The larger wheel of a servo's only gear pair sits on the end of a lead screw and turns at up to 21,000 rpm. Its mate has 9 teeth, module 0.2, 20° pressure angle, profile shift +0.3, 2.32 mm over the tips and 1.34 mm across its undercut roots, and is 1.8 mm wide. Centres are 4.31 mm, but tolerances and play let them range from 4.25 to 4.43. The screw's seat is 0.8 mm in diameter, 0.85 over its knurl, and 1.1 mm long to the screw's end. Measured from the seat's inner end, the mate reaches from -0.7 to 1.1 mm, and a bearing's face stands at -0.3. Torque is 0.20 mN m in use and 0.8 stalled. It goes on last, over the end of the screw, into a mate already in place. 50,000 a year are needed.

Centres of 4.31 mm at module 0.2 leave room for 43 teeth in all, so this wheel gets 34, shifted in by 0.3 to suit its mate.

The wide end of the centres' range decides the tips. With standard ones the contact ratio at 4.43 mm would drop to about 0.85, and the drive would jerk from tooth to tooth. Tips 0.04 mm longer bring it to (0.794 + 1.615 - 1.816) / 0.590 = 1.0. The teeth are thinned by 0.05 mm for backlash.

Moulded PA6 is strong enough: a stall puts 0.8 / 3.4 = 0.24 N on a tooth. The toothed face is 0.9 mm wide, inside the mate's width, with a 0.1 mm hub on each side to fill the 1.1 mm seat. The 0.78 mm bore lets the knurl bite and has a lead-in. On the side that meets the mate first, the tooth ends are pointed, so that they help each other into mesh. The points start at a radius of 3.19 mm, though, and the mate's tips reach in to 4.31 - 1.16 = 3.15 mm, so a tip can land on the blunt foot of a tooth. The wheel must therefore be turned lightly until it drops into mesh, and only then pressed home.

The part in build123d (millimetres):

```python
"""Gear."""

from math import acos, cos, degrees, pi, radians, sin, tan
from build123d import *

ON_FLOOR = (Align.CENTER, Align.CENTER, Align.MIN)
MODULE, PRESSURE_ANGLE = 0.2, 20
PINION_TEETH, GEAR_TEETH = 9, 34
SHIFT, BACKLASH = 0.3, 0.05  # the pinion is shifted out; the gear is shifted in and thinned
TIP_EXTRA = 0.2 * MODULE  # on the gear's tips, so that the mesh bears centres 0.06 closer and 0.12 wider
UNDERCUT = 0.02  # at the pinion's roots, where those tips pass
GEAR_FACE = 0.9
HUB_D, HUB_L = 1.8, 0.1  # on each side of the gear
GEAR_L = GEAR_FACE + 2 * HUB_L
ROOT_R = 0.25 * MODULE
RIDGE_W, POINT_ANGLE = 0.04, 45  # the teeth's ends that meet first are pointed, and help each other into mesh
GEAR_BORE = 0.78
LEAD_IN = 0.1


def slope(angle):
    return tan(radians(angle))


def tooth_radii(teeth, shift):
    """Root and tip; the gear's tips are long, and the pinion's roots as much deeper."""
    middle = MODULE * (teeth / 2 + shift)
    return middle - 1.25 * MODULE - TIP_EXTRA * (teeth == PINION_TEETH), middle + MODULE + TIP_EXTRA * (teeth == GEAR_TEETH)


def toothed_outline(teeth, shift, thinned=0.0):
    """Involute teeth, the first on +X."""
    alpha = radians(PRESSURE_ANGLE)
    pitch_r = MODULE * teeth / 2
    base_r, (root_r, tip_r) = pitch_r * cos(alpha), tooth_radii(teeth, shift)
    thickness = MODULE * (pi / 2 + 2 * shift * tan(alpha)) - thinned

    def half_angle(r):
        roll = acos(min(base_r / r, 1))
        return degrees(thickness / (2 * pitch_r) + tan(alpha) - alpha - tan(roll) + roll)

    def polar(r, angle):
        return r * cos(radians(angle)), r * sin(radians(angle))

    start_r, step = max(base_r, root_r), 360 / teeth
    radii = (start_r, (start_r + tip_r) / 2, tip_r)
    foot = half_angle(start_r) - degrees(UNDERCUT / root_r) * (teeth == PINION_TEETH)
    with BuildSketch() as outline:
        with BuildLine():
            for middle in (k * step for k in range(teeth)):
                for side in (-1, 1):
                    ThreePointArc(*[polar(r, middle + side * half_angle(r)) for r in radii])
                    if root_r < start_r:
                        Line(polar(root_r, middle + side * foot), polar(start_r, middle + side * half_angle(start_r)))
                ThreePointArc(*[polar(tip_r, middle + side * half_angle(tip_r)) for side in (-1, 0, 1)])
                ThreePointArc(*[polar(root_r, middle + a) for a in (foot, step / 2, step - foot)])
        make_face()
        fillet([v for v in outline.vertices() if Vector(v).length < root_r + ROOT_R / 10], ROOT_R)
    return outline.sketch


def tooth_points(teeth, shift, end, inward):
    """What is taken off the teeth's ends at z = end to point them; they lie toward inward, 1 or -1."""
    root_r, tip_r = tooth_radii(teeth, shift)
    deep = (MODULE - RIDGE_W / 2) * slope(POINT_ANGLE)
    with BuildPart() as wedges:
        with BuildSketch(Plane.YZ.offset(root_r + 2 * ROOT_R)):
            for side in (-1, 1):
                with BuildLine():
                    Polyline((side * RIDGE_W / 2, end), (side * MODULE, end), (side * MODULE, end + inward * deep), close=True)
                make_face()
        extrude(amount=tip_r - root_r, dir=(1, 0, 0))
    return wedges.part


def shaft_bore(diameter, length):
    """A tight bore with a lead-in at z = 0."""
    bore_r = diameter / 2
    with BuildPart() as bore:
        Cylinder(bore_r, length, align=ON_FLOOR)
        Cone(bore_r + LEAD_IN / 2, bore_r, 3 * LEAD_IN, align=ON_FLOOR)
    return bore.part


with BuildPart() as gear:
    extrude(Plane.XY.offset(HUB_L) * toothed_outline(GEAR_TEETH, -SHIFT, BACKLASH), GEAR_FACE, dir=(0, 0, 1))
    with PolarLocations(0, GEAR_TEETH):
        add(tooth_points(GEAR_TEETH, -SHIFT, HUB_L, 1), mode=Mode.SUBTRACT)
    Cylinder(HUB_D / 2, GEAR_L, align=ON_FLOOR)
    add(shaft_bore(GEAR_BORE, GEAR_L), mode=Mode.SUBTRACT)

result = gear.part
```
